The swinging shutter over a KOH crucible hangs from a vertical shaft. Its height must be set on the machine, because the welded frame may be 3 mm out. Design the piece that ties shutter to shaft.
- Shaft: 12.7 mm, with a flat 1 mm deep and 26 mm long facing the operator's door; at mid setting the flat's middle is 11 mm above the shutter plate
- Shutter plate: nickel, 3.04 mm thick, its arm 40 mm wide and rounded about the shaft, with a 13 mm hole
- Setting range: 6 mm up and down, by hand tool through the door
- Load: the shutter's 13 N, centred 155 mm from the shaft
- Its far edge, 259 mm from the shaft, runs 3 mm over the crucible's lip, so play must cost less than 1 mm there
- Turning: 3.3 N m, from a 30 N push on a 110 mm lever
- Hot KOH vapour, melt at up to 700 °C
- 12 a year

Play in the bore is what matters, since the shutter's far edge magnifies it. A 12.75 mm bore on the 12.7 mm shaft, 20 mm long, lets that edge drop 0.05 × 259 / 20 = 0.65 mm. At half the length it would be 1.3 mm, over the limit.

The hub is a plain ring turned from nickel, so that it welds to the nickel arm with like filler. Its 25.4 mm outside leaves 7.3 mm of arm on each side for the weld.

Two M5 set screws, 7 and 15 mm up, bear on the shaft's flat. They fix the height, and on a flat the shutter cannot creep round as it could on a plain shaft. They take up 8 + 5 = 13 mm of its 26 mm, which leaves 6.5 mm each way for the setting. The wall gives each thread 6.3 mm. Both threads are on one side, toward the door, and are cut after welding so that the heat cannot distort them. The bore is turned a little under size and reamed to 12.75 mm after welding too, since the weld can shrink it by as much as its 0.05 mm of play. Edges are chamfered 0.3 mm.

The part in build123d (millimetres):

```python
"""Shutter hub."""

from build123d import *

EDGE = 0.3
UP = (0, 0, 1)
FRONT = (0, 1, 0)
LOW = (Align.CENTER, Align.CENTER, Align.MIN)
SHAFT_FIT = 12.75
HUB_D = 25.4
HUB_H = 20
SET_SCREW = 5
SET_SCREW_RISE = (7, 15)


def at(point, way=UP):
    """The place whose z axis points along way."""
    return Plane(origin=point, z_dir=way).location


def boss(places, d, length, way=UP, mode=Mode.ADD):
    with Locations(*[at(p, way) for p in places]):
        Cylinder(d / 2, length, align=LOW, mode=mode)


def drill(places, d, depth, way=UP):
    boss(places, d, depth, way, Mode.SUBTRACT)


def sleeve(outside, bore, height, edge=EDGE):
    """A turned ring with chamfered edges."""
    with BuildPart() as p:
        Cylinder(outside / 2, height, align=LOW)
        Hole(bore / 2)
        chamfer(p.edges().filter_by(GeomType.CIRCLE), edge)
    return p.part


with BuildPart() as p:
    add(sleeve(HUB_D, SHAFT_FIT, HUB_H))
    drill([(0, 0, z) for z in SET_SCREW_RISE], SET_SCREW, HUB_D, FRONT)

result = p.part
```
